Carries a spray lance on a drone and tilts it. Origin: where the lance's line crosses the horizontal tilt axis.
- On the left, a servo's disc faces it 16 mm from the origin, with two M3 threads 3 mm deep, 9.5 mm either side of the tilt axis.
- On the right, a rotary union's spindle brings the water in along the tilt axis. It has a male G1/8 thread 8 mm long, and its shoulder stands 16 mm from the origin.
- The lance's coupling has a male G1/4 thread 11 mm long on the lance's line, with its shoulder 20 mm from the origin.
- Water at 280 bar passes from spindle to coupling.
- The lance's weight gives 3.9 N m; a stalled servo gives 15 N m.
- Wet, outdoors. Quantity: 200 a year.

Servo disc and spindle shoulder stand 32 mm apart, so a block of that width fills the gap and serves as pivot, manifold and lance socket in one. I saw it from 6061 bar, 32 x 25 x 40 mm, and drill and tap it in a jig.

A G1/4 port from the top and a G1/8 port from the right lead into a 6 mm and a 5 mm drilling that meet in the middle, so no hose moves with the lance. Both threads are 2 mm deeper than their fittings, which therefore seat on their shoulders. Beside the G1/4 port 5.9 mm of wall remains: as a thick ring, 28 MPa x (12.5² + 6.6²) / (12.5² - 6.6²) gives about 50 MPa at the bore, far below yield.

Two 3.4 mm holes run right through for long M3 screws into the disc. At stall they share 15 N m over 19 mm, a couple of 790 N. They pass 2.9 mm clear of the G1/8 thread, the thinnest wall under pressure: 28 MPa x (7.8² + 4.9²) / (7.8² - 4.9²) gives about 64 MPa, still far below yield. Anodising protects the outside.

The part in FreeCAD (millimetres):

```python
"""Lance holder."""

import math
import FreeCAD as App
import Part
from FreeCAD import Vector

G14 = 13.16
G14_PITCH = 1.337
G14_L = 11
G18, G18_PITCH, G18_L = 9.73, 0.907, 8  # G1/8 pipe thread
STUB_BORE = 6
HOLDER_W, HOLDER_T, HOLDER_H = 32, 25, 40
HORN_SCREW = 9.5
CLEAR = {3: 3.4}
X = Vector(1, 0, 0)
Z = Vector(0, 0, 1)
SIDES = (-1, 1)


def tan(degrees):
    return math.tan(math.radians(degrees))


def rod(start, direction, diameter, length):
    return Part.makeCylinder(diameter / 2, length, Vector(*start), direction)


def drilled(blank, holes):
    """holes: (mouth, direction, diameter, depth)."""
    for hole in holes:
        blank = blank.cut(rod(*hole))
    return blank


HORN_HOLES = [((HOLDER_W / 2, s * HORN_SCREW, 0), -X, CLEAR[3], HOLDER_W) for s in SIDES]
HOLDER_WAYS = [((0, 0, HOLDER_H / 2), -Z, STUB_BORE, (HOLDER_H + STUB_BORE) / 2), ((HOLDER_W / 2, 0, 0), -X, 5, HOLDER_W / 2)]
HOLDER_PORTS = [((0, 0, HOLDER_H / 2), -Z, G14, G14_PITCH, 11.8, G14_L + 2), ((HOLDER_W / 2, 0, 0), -X, G18, G18_PITCH, 8.8, G18_L + 2)]  # mouth, way, thread, pitch, drill, depth

holder = Part.makeBox(HOLDER_W, HOLDER_T, HOLDER_H, Vector(-HOLDER_W / 2, -HOLDER_T / 2, -HOLDER_H / 2))
holder = drilled(holder, [*HOLDER_WAYS, *HORN_HOLES])
for mouth, direction, d, pitch, core, depth in HOLDER_PORTS:
    floor = depth + 2 * pitch
    tip = Part.makeCone(core / 2, 0, core / 2 / tan(59), Vector(*mouth) + direction * floor, direction)
    holder = drilled(holder, [(mouth, direction, d, depth), (mouth, direction, core, floor)]).cut(tip)

result = holder.removeSplitter()
Part.show(result)
```
